A ground-radar housing hangs from two lifting posts. Under each post its plastic lid stands clear of the metal shield that carries the weight, and the gap has to be bridged.

- Shield: flat aluminium, 3 thick, with M6 nuts at the corners of a 62 mm square. Datum: its top face.
- Lid: its underside lies 15 above the shield. At each screw a 12 mm steel spacer with a 6.6 mm bore sits in the lid, level with that underside.
- Above the lid, clamps with an 84 × 84 mm footprint take the four M6 screws. They press on the lid only in two strips, each 20 wide, along opposite edges.
- Load: half of 39 kg hanging, and 510 N horizontally when the radar snags.
- The screws must stay tight through heat and years.
- 40 a year.

Screws that squeeze a hollow plastic lid work loose. So the gap gets a solid 15 mm block, and each screw then clamps metal all the way: clamp, spacer, pad, shield, nut.

The loads are small. Half of 39 kg is 191 N over four M6 screws. What matters is a solid, stiff height, and 15 mm 6061-T6 plate gives that with no machining of its faces: as rolled it may be some 0.6 mm off, which the plastic lid follows. It is laser-cut and drilled.

The pad matches the clamps' 84 mm square, with 6 mm corners, so the lid is backed wherever they press. Its 9 mm holes leave the M6 screws 1.5 mm all round, which forgives scatter between the nuts and the pad. The 12 mm spacers keep a rim to stand on all round while that scatter stays under 1.2 mm. A 40 mm hole in the middle takes out 51 g.

The part in build123d (millimetres):

```python
"""Foot pad."""

from build123d import *

RADAR_TOP = 148
RADAR_HUMP = 163
FOOT = 84
FOOT_BOLTS = 62


def corners(x, y):
    return [(a * x / 2, b * y / 2) for a in (1, -1) for b in (1, -1)]


def rounded(width, height, radius):
    with BuildSketch() as sketch:
        RectangleRounded(width, height, radius)
    return sketch.sketch


def discs(d, places):
    with BuildSketch() as sketch:
        with Locations(*places):
            Circle(d / 2)
    return sketch.sketch


shape = rounded(FOOT, FOOT, 6)
t = RADAR_HUMP - RADAR_TOP
holes = [(9, corners(FOOT_BOLTS, FOOT_BOLTS)), (40, [(0, 0)])]

with BuildPart() as part:
    with BuildSketch():
        add(shape)
        for d, places in holes:
            add(discs(d, places), mode=Mode.SUBTRACT)
    extrude(amount=t)

result = part.part
```
